This is the front wall of a paper-plane magazine. A pusher drives out the lowest plane, and the wall must hold back all the others. Heights are from the shelf that the lowest wings lie on. The planes nest at 4 mm and are 120 mm across. Two 12.7 mm square posts, their middles 92 mm either side of the centreline, carry the wall on their flush front faces and end at 149 mm. A clear leaf, 16 mm wide, gets stuck to the wall's front at the centre, up to 30 mm high. Friction drags the stack forward with 2 N at most. Damp hall air; one a year.

The height of the lower edge decides everything here. At 2.2 mm above the shelf it lets the lowest wings through, and catches the next ones, which lie at 4 mm, with 1.8 mm to spare.

The wall is a flat sheet of 5052, 0.76 mm thick, laser-cut to 196.7 x 147 mm. It runs out flush with the posts' outer sides and up to their tops. Aluminium doesn't swell in damp air, so the gate keeps its height. At 2 N the thin edge may bow forward a little, but that hardly changes the gap.

Four 3.3 mm holes take blind rivets into the posts, 92 mm either side of the centreline, 16 and 123 mm above the lower edge. They are laser-cut with the outline: a blank sheet couldn't be riveted to the posts. The face is left plain for the leaf. After cutting, the sheet is brushed, because the paper slides past its edge and a burr would tear it.

The part in OpenSCAD (millimetres):

```openscad
// Magazine end. y runs up from the wall's lower edge, 2.2 mm above the shelf's top, and z forward from the posts' faces.
// LEFT_FLOOR is the underside of the shelf, which is 0.76 mm thick.

$fn = 96;

T12 = 12.7;
SKIN = 0.76;
RIVET_HOLE = 3.3; // for 3.2 mm blind rivets
PLANE_NEST = 4; // from plane to plane in a stack
BITE = PLANE_NEST - 1; // height of the wall's lower edge over LEFT_FLOOR
LEFT_POST_X = 92;
LEFT_TOP = 253;
LEFT_FLOOR = 103;
LEFT_GATE = LEFT_FLOOR + BITE;
corner = 1;

module oblong(x0, x1, y0, y1) {
    translate([x0, y0])
        square([x1 - x0, y1 - y0]);
}

linear_extrude(SKIN)
    difference() {
        offset(r = corner)
            offset(delta = -corner)
                oblong(-LEFT_POST_X - T12 / 2, LEFT_POST_X + T12 / 2, 0, LEFT_TOP - LEFT_GATE);

        // into the posts
        for (x = [-LEFT_POST_X, LEFT_POST_X], y = [16, 123])
            translate([x, y])
                circle(d = RIVET_HOLE);
    }
```
